Two thin-section ball bearings, 30 x 42 x 7, carry a robot's arm joint on a 30 mm hollow shaft. A ring 4.5 mm long, with a 38 mm bore, already holds their outer rings apart. Design what goes between the inner rings.

The joint mustn't rock: a moment of 3.6 N m puts about 315 N on each bearing, and a belt's pull adds up to 500 N on one of them. As bought, the bearings have a little internal play, which has to go without overloading the balls. Four M3 screws at the shaft's end, at roughly 1 kN each, clamp both inner rings against a shaft shoulder, through your piece. The inner rings' end faces reach out to 33.8 mm in diameter; beyond that are the seals.

It turns with the shaft at up to 720°/s, dry and indoors. There are two such joints in each robot, so 200 a year.

The length does the work here. If this ring is slightly shorter than the outer one, the screws draw the inner rings together until the play is gone, then close solid on the ring, so extra screw force can't reach the balls. I make it 4.45 mm, 0.05 mm under the outer ring, and face each one to match its partner, because the difference matters and not the length itself.

The 0.05 mm is a middle value, though, and won't suit every pair. Bearings of normal clearance have 5 to 20 µm of play across the shaft, which is roughly 0.05 to 0.1 mm along it, less what their fit on the shaft takes up. So each joint needs an indicator on its shaft once the screws are tight: if any end play is left, this ring comes out and is faced shorter by that much. Where a pair had less than 0.05 mm, the balls take the rest as a light preload.

It is turned from 6061-T6 tube. The outside is 33 mm, which stays on the inner rings' faces and off the seals, and leaves 2.5 mm to the outer ring. The bore is 30.1 mm, so it slides over the shaft and locates nothing.

The outer edges have 0.3 mm chamfers, so the faces are flat from 30.1 to 32.4 mm. The bearings' own broken corners leave about 90 mm² of that to bear on. The screws' 4 kN makes about 45 MPa there, low for this alloy.

CAD program (build123d, mm):

```python
"""Inner spacer. Matched to the outer one. The screws at the shaft's end close the inner rings on it, which takes out up to 0.05 of the pair's play."""

import math
from build123d import *

BREAK = 0.3
JOINT_BEARING, JOINT_BEARING_Z = (30, 42, 7), (6, 17.5)  # 6806
PRELOAD = 0.05
SHAFT_SHOULDER_R = 16.5


def contour(profile):
    """The corners (r, z) of a turned section; a third number chamfers that corner."""
    points = []
    for before, here, after in zip(profile[-1:] + profile, profile, profile[1:] + profile[:1]):
        for other in (before, after) if len(here) > 2 else (here,):
            step = here[2] / math.dist(here[:2], other[:2]) if len(here) > 2 else 0
            points.append(tuple(a + (b - a) * step for a, b in zip(here[:2], other[:2])))
    return points


def section(profile):
    with BuildSketch(Plane.XZ, mode=Mode.PRIVATE) as sketch:
        Polygon(*contour(profile), align=None)
    return sketch.sketch


def turned(profile, mode=Mode.ADD):
    revolve(section(profile), Axis.Z, mode=mode)


JOINT_R = JOINT_BEARING[0] / 2
SPACER_Z = (JOINT_BEARING_Z[0] + JOINT_BEARING[2], JOINT_BEARING_Z[1])
INNER_SPACER = [(JOINT_R + 0.05, SPACER_Z[0]), (SHAFT_SHOULDER_R, SPACER_Z[0], BREAK), (SHAFT_SHOULDER_R, SPACER_Z[1] - PRELOAD, BREAK), (JOINT_R + 0.05, SPACER_Z[1] - PRELOAD)]

with BuildPart() as spacer:
    turned(INNER_SPACER)

result = spacer.part
```
